We need the three cross members of a small robot's chassis, preferably as one part. Each joins two fore-and-aft rails of 25 mm square 6061 tube, 410 mm apart between inner faces, and lies flush with them above and below.

Positions are from the robot's centreline. An electronics board lies on the front and middle members, held by M5 bolts at 60 mm each side on the front one and 185 mm on the middle one. A battery tray bolts to the rear one at 107 mm each side.

The front member also takes the ends of two 25 mm wide rails, centred 88.5 mm each side. When the arm they carry stalls, each pushes up or down with 250 N. Use is indoors. We build one robot a year, so three members.

The rails fix the length at 410 mm and the height at 25 mm. I use the same 25 x 3 mm 6061 square tube, sawn square and welded between them.

All three members get the same six 5.5 mm holes through top and bottom, at 60, 107 and 185 mm each side of the middle. Each uses only two of them, but one drilling jig serves all three and none can be welded into the wrong place. The spare holes also let air out while the ends are welded shut.

The front member is loaded most: 250 N at 116.5 mm from each end gives 29 N·m. Across the holes at 60 mm the section modulus is about 1,400 mm³, so the stress is about 21 MPa. That is low even for 6061 softened by welding.

The part in CadQuery (millimetres):

```python
"""Cross tube."""

import cadquery as cq

TUBE, WALL = 25, 3  # one-inch square tube in the nearest metric stock
HALF = TUBE / 2
CLEAR = {5: 5.5}  # clearance holes
INNER_Y = 217.5  # inner wheel rails
BAY = INNER_Y - HALF  # half the room between them
BOARD_BOLT_Y = (60, 185)
TRAY_BOLT_Y = 107


def make_cross_tube():
    """Drilled for board and tray alike, so that all three are one piece."""
    bolts = [(side * y, 0) for y in (*BOARD_BOLT_Y, TRAY_BOLT_Y) for side in (-1, 1)]
    holes = cq.Workplane("XY").pushPoints(bolts).circle(CLEAR[5] / 2).extrude(TUBE, both=True)
    return (
        cq.Workplane("YZ")
        .rect(TUBE, TUBE)
        .rect(TUBE - 2 * WALL, TUBE - 2 * WALL)
        .extrude(BAY, both=True)
        .cut(holes)
    )


result = make_cross_tube()
```
